Until a ball nut is wound onto its screw, this piece keeps the balls in: they are 3.175 mm in diameter and leave a 13.43 mm circle inside them. Measured from its open end, it slides over a journal of 12 mm x 36 mm and then 10 mm x 15 mm until it meets the thread, whose root is about 13.4 mm, and the balls roll across. Two clips of 1.2 mm wire, centred 5.5 and 50.5 mm from that end, grip it from 40° to 110° to either side of their loops, with jaws bent to an inside radius of 6.15 mm, and must stop the nut against a 25 N pull; 5,000 are needed a year.

The balls and the journal leave little between them: 13.3 mm outside and 12.1 mm inside give a 0.6 mm wall. I turn that from 6061-T6 bar; a moulded tube would be hard to fill through so thin a wall.

The wide bore is 36.5 mm deep and the 10.2 mm bore 51.2 mm, both just deeper than the journal's steps, so the sleeve butts on the thread first. At 52 mm long it keeps a 0.8 mm end wall.

The clip seats are sawn 1.3 mm wide. A ball crossing one dips only 0.14 mm. The seat near the closed end is 0.4 mm deep. The other lies over the wide bore, so it is 0.25 mm deep and leaves 0.35 mm of wall. Each cut leaves about a third of the ring whole.

The model, in build123d:

```python
"""Sleeve. z = 0 is the open end, and x points to the clips' loops."""

from math import radians, tan
from build123d import *

SLEEVE_D, SLEEVE_L, SLEEVE_OUT, SLEEVE_CHAMFER = 13.3, 52, 9.5, 0.3
SLEEVE_BORE, SLEEVE_DEPTH, TIP_BORE, TIP_DEPTH, MOUTH_CHAMFER = 12.1, 36.5, 10.2, 51.2, 0.15
GROOVE_W, FRONT_GROOVE, REAR_GROOVE = 1.3, 12.5, 12.8  # the clips' seats; the rear one is shallower, over the wide bore
SAW_D = 10  # each groove runs out under its clip's legs
THROAT_ANGLE = 20
FRONT_CLIP = 8
REAR_CLIP = -37
GROOVES = [(d, SLEEVE_L - SLEEVE_OUT + z) for d, z in ((FRONT_GROOVE, FRONT_CLIP), (REAR_GROOVE, REAR_CLIP))]
WRAP = 90 + THROAT_ANGLE  # from the loop to where a jaw leaves the sleeve


def drill_point(d):
    return d / 2 / tan(radians(59))


def drilled(d, depth):
    """A blind hole from z = 0 downward, with the drill's point."""
    with BuildPart() as hole:
        with BuildSketch(Plane.XZ):
            Polygon((0, 0), (0, -depth - drill_point(d)), (d / 2, -depth), (d / 2, 0), align=None)
        revolve(axis=Axis.Z)
    return hole.part


with BuildPart() as sleeve:
    with BuildSketch():
        Circle(SLEEVE_D / 2)
    extrude(amount=SLEEVE_L)
    add(drilled(SLEEVE_BORE, SLEEVE_DEPTH), rotation=(180, 0, 0), mode=Mode.SUBTRACT)
    Hole(TIP_BORE / 2, TIP_DEPTH)
    chamfer(sleeve.edges().group_by(Axis.Z)[0], MOUTH_CHAMFER)
    chamfer(sleeve.edges().group_by(Axis.Z)[-1], SLEEVE_CHAMFER)
    for d, z in GROOVES:
        with BuildSketch(Plane.XY.offset(z)):
            with BuildLine(mode=Mode.PRIVATE) as saw:
                CenterArc((0, 0), (d + SAW_D) / 2, -WRAP, 2 * WRAP)
            SlotArc(saw.wire(), SAW_D)
        extrude(amount=GROOVE_W / 2, both=True, mode=Mode.SUBTRACT)

result = sleeve.part
```
